The rotating disc of a spring-closed holding brake. z = 0 is the fixed plate's rubbing face; the armature closes from +z.

Posts 6.65 mm long keep the plate off the magnet. Between them lie this disc, a 3.5 mm armature and a gap of 0.15 mm, ±0.05 in all, of which this piece may use 0.02. The posts are 5 mm across, at R29.3. The plate's bore is 41 mm, and ahead of it there is room to z = -6.

The disc slides on a steel hub, 24 mm square with R4 corners, from z = -9.85 to 2.15. The hub's last 1 mm is a lead-in that tapers from 23.6 to 21.9 mm square; together with a chamfer on the disc's hole, it catches a disc that lies against the posts. At assembly the brake goes over the hub blind, and the disc must find it before the brake's housing enters its seat, in the last 4.5 mm of travel.

Springs press with 174 N, or 163 N when worn. Hold 2.5 N m at up to 135 °C. One per motor, 10,000 a year.

The stack leaves 6.65 - 3.5 - 0.15 = 3 mm for the disc. It is hot-pressed whole from a phenolic lining, with a friction of at least 0.35, then faced on both sides to hold ±0.02 mm.

The lining ring runs from 42 to 52.5 mm across, just inside the posts. With both faces at a mean radius of 23.7 mm, 163 N x 0.35 x 2 x 0.0237 m gives 2.7 N m worn. The web inside the ring is 0.5 mm lower on both sides, so only the ring rubs.

A 38 mm boss passes through the plate's bore and ends 4 mm ahead of the plate's rubbing face. It meets the hub about 6 mm before the brake is home, ahead of the housing's 4.5 mm. It also lengthens the square's grip.

The square hole is broached to 24.1 mm, so that the disc slides freely; the price is a little play when the brake is shut. Its front edge is chamfered by 0.5 mm to find the hub: a disc that lies against two posts is 1.13 mm off centre, and the hub's lead-in and the play take up only 1.09 mm. With the chamfer it is 1.59 mm.

The model, in CadQuery:

```python
"""Friction disc."""

import cadquery as cq

LEAD_IN = 0.5
FRICTION_T = 3
FRICTION_D, LINING_BORE, LINING_H, FRICTION_BOSS_D, FRICTION_BOSS_L = 52.5, 42, 0.5, 38, 4  # the boss meets the hub before the brake's housing enters its seat
HUB_AF = 24
HUB_R = 4
HUB_PLAY = 0.1


def half_section(profile):
    return cq.Workplane("XZ").polyline([(d / 2, z) for d, z in profile]).close()


def hub_square(margin=0.0):
    """The hub's outline, larger by margin all round."""
    side = HUB_AF + 2 * margin
    return cq.Sketch().rect(side, side, angle=45).vertices().fillet(HUB_R + margin)


def friction_profile():
    """The lining stands proud on both sides of the web."""
    return [(0, -FRICTION_BOSS_L), (FRICTION_BOSS_D - 0.2, -FRICTION_BOSS_L), (FRICTION_BOSS_D, LINING_H), (LINING_BORE, LINING_H), (LINING_BORE, 0),
            (FRICTION_D, 0), (FRICTION_D, FRICTION_T), (LINING_BORE, FRICTION_T), (LINING_BORE, FRICTION_T - LINING_H),
            (0, FRICTION_T - LINING_H)]


fit = HUB_PLAY / 2
hub_hole = (
    cq.Workplane("XY", origin=(0, 0, -FRICTION_BOSS_L))
    .placeSketch(hub_square(fit))
    .extrude(FRICTION_BOSS_L + FRICTION_T)
)
inside = FRICTION_BOSS_D / 2 - 1  # between the hub's corners and the boss's rim

result = (
    half_section(friction_profile())
    .revolve(360, (0, 0, 0), (0, 1, 0))
    .cut(hub_hole)
    .faces("<Z")
    .edges(cq.selectors.BoxSelector(
        (-inside, -inside, -FRICTION_BOSS_L - 0.1),
        (inside, inside, -FRICTION_BOSS_L + 0.1),
        boundingbox=True,
    ))
    .chamfer(LEAD_IN)
)
```
